- Closes one end of a pool cleaner's brush roller, carries it in its bearing, and takes one drive belt and half of a track. Datum: the roller tube's end face, z outward.
- Tube: 60.3 outside, bored 49.8 for 15 mm, mouth chamfered 1.2.
- Steel axle inside, 10 mm, ends at z 44; needs 1.3 mm of end room.
- Belt HTD 5M, 9 wide, 34 teeth, lane z 5 to 14.5.
- Track: z 3 to 31, inner face at radius 28.25; guide teeth 4 wide and 3.5 high at z 17.
- Outer lane is a separate ring: socket 44.1 across from z 19.5, narrowing to 43.7 at its 2.5 mm web at z 31; web has a 14.2 bore, chamfered 1.2 at z 31, and two 4.15 holes at radius 14.
- Bearing: bore 14.2, z 34.5 to 49. Standard E-clip for a 10 mm groove, inner face at z 49.5.
- 3.4 N m, 50 N upright, 44 rpm. Pool water, sun, frost. 80,000 a year.

Everything here is on one axis, so I make it a single ASA moulding, parted at the flange. Only the E-clip's groove needs slides.

A 49.74 mm spigot, 14 long, is cemented into the tube. Outside it, a flange of 37.5 mm radius covers the tube's end and guides the track's edge with 0.5 mm to spare. Then come the 34-tooth lane and a groove of 23.8 mm radius, which clears the guide teeth. The seat for the outer ring follows, with two 4 mm pegs that line up its teeth with these.

The plastic stub alone would carry the roller's weight badly, so it is bored for the axle down to z 45.3. Steel then reaches well into the bearing and still has its 1.3 mm of room. Beyond it the hole shrinks to about 5 mm, which leaves some 2.5 mm of wall under the clip's groove. The core follows the outside, so that most of the hub is about 2.5 mm thick. Two places are thicker and may sink a little: the shoulder between flange and lane, some 6 mm, and the stub beyond the axle, some 4.3 mm. They also set the cooling time. A dome closes the end.

The model, in CadQuery:

```python
"""Wheel end. Spigot, flange, inner belt lane and domed stub; z runs outward from the tube's end."""

import math
import cadquery as cq

DRAFT = 0.6  # belt lane
WALL = 2.5  # flange, and the walls round the core
ROOT = 1.2
BRUSH_L = 305
TUBE_SEAT_D = 49.8
AXLE_D, AXLE_L, AXLE_END_ROOM = 10, 393, 1.3  # the room at each end takes the scatter of the sawn lengths, and what the tube shrinks in frost
WHEEL_X = BRUSH_L / 2
WHEEL_FLANGE_R, WHEEL_LAND_R, WHEEL_GROOVE_R, RING_SEAT_R = 37.5, 28.25, 23.8, 22
SPIGOT_L, LANE_FROM, LANE_W, GROOVE_W, WHEEL_W = 14, 5, 9.5, 5, 33.5  # measured from the tube's end
STUB_D, STUB_L, CLIP_AT = 14, 61.5, 49.5
CLIP_GROOVE_D = 10
CLIP_T = 1.2
PEG_D, PEG_R = 4, 14  # pegs that clock the wheel ring
BELT_PITCH = 5
BELT_LAND = 0.57
WHEEL_TEETH = 34
GAP_R, GAP_DEPTH, GAP_TIP_R = 1.62, 2.18, 0.45  # groove of an HTD 5M pulley
TRACK_X = WHEEL_X + LANE_FROM + LANE_W + GROOVE_W / 2
TRACK_W = 28


def slope(degrees):
    return math.tan(math.radians(degrees))


def pair(x, y):
    return [(-x, y), (x, y)]


def profile(*points):
    """A half section through the z axis, from (radius, z) points; a third size rounds that corner."""
    section = cq.Sketch().polygon([p[:2] for p in points + points[:1]])
    for r, z, corner in (p for p in points if len(p) == 3):
        section = section.reset().vertices(cq.selectors.NearestToPointSelector((r, z, 0))).fillet(corner)
    return section.reset()


def toothed_lane(teeth, z0, z1):
    """A lane for an HTD 5M belt with a groove on its own x axis. It is drafted from z0 toward z1, and has the standard's sizes in its middle."""
    tip, half = teeth * BELT_PITCH / (2 * math.pi) - BELT_LAND, abs(z1 - z0) / 2 * slope(DRAFT)
    outlines = []
    for z, grow in ((z0, half), (z1, -half)):
        outline = (
            cq.Sketch()
            .circle(tip + grow)
            .parray(tip - GAP_DEPTH + GAP_R, 0, 360, teeth)
            .circle(GAP_R - grow, mode="s")
            .reset()
            .vertices()
            .fillet(GAP_TIP_R + grow)
            .reset()
        )
        outlines.append(outline.moved(cq.Location((0, 0, z))))
    return cq.Workplane("XY").placeSketch(*outlines).loft(ruled=True)


spigot, lane_end, seat, web = TUBE_SEAT_D / 2 - 0.03, LANE_FROM + LANE_W, LANE_FROM + LANE_W + GROOVE_W, WHEEL_W - WALL
dome = STUB_D / 2 - 0.25
axle_end, track_gap = AXLE_L / 2 - WHEEL_X + AXLE_END_ROOM, TRACK_X - TRACK_W / 2 - WHEEL_X - WALL

body = cq.Workplane("XZ").placeSketch(
    profile((0, -SPIGOT_L), (spigot - 0.7, -SPIGOT_L), (spigot - 0.15, 1 - SPIGOT_L), (spigot, 0, ROOT), (WHEEL_FLANGE_R, 0), (WHEEL_FLANGE_R, WALL - 0.6),
            (WHEEL_FLANGE_R - 0.6, WALL), (WHEEL_LAND_R, WALL, track_gap), (WHEEL_LAND_R, LANE_FROM), (WHEEL_GROOVE_R + 0.25, LANE_FROM), (WHEEL_GROOVE_R, seat),
            (RING_SEAT_R, seat), (RING_SEAT_R - 0.2, web, 2 * ROOT), (STUB_D / 2, web, ROOT), (dome, STUB_L - dome), (0, STUB_L - dome))
).revolve()
stub_end = cq.Workplane("XY", origin=(0, 0, STUB_L - dome)).sphere(dome, angle1=0, angle2=90)
pegs = cq.Workplane("XY", origin=(0, 0, web)).pushPoints(pair(PEG_R, 0)).circle(PEG_D / 2).extrude(WHEEL_W - 0.3 - web)
core = cq.Workplane("XZ").placeSketch(
    profile((0, -SPIGOT_L), (spigot - WALL, -SPIGOT_L), (spigot - WALL - 0.2, 1), (RING_SEAT_R - 0.2, LANE_FROM), (RING_SEAT_R - 0.4, seat - 4),
            (RING_SEAT_R - WALL, seat - 1), (RING_SEAT_R - WALL - 0.2, web - WALL, ROOT), (AXLE_D / 2 + 0.8, web - WALL), (AXLE_D / 2 + 0.22, web - WALL + 0.6),
            (AXLE_D / 2 + 0.03, axle_end), (2.6, axle_end), (2.45, STUB_L - 4), (0, STUB_L - 3))
).revolve()
clip_groove = cq.Workplane("XY", origin=(0, 0, CLIP_AT)).circle(STUB_D).circle(CLIP_GROOVE_D / 2).extrude(CLIP_T + 0.05)

result = (
    body.union(toothed_lane(WHEEL_TEETH, LANE_FROM, lane_end))
    .union(stub_end)
    .union(pegs)
    .cut(core)
    .cut(clip_groove)
)
```
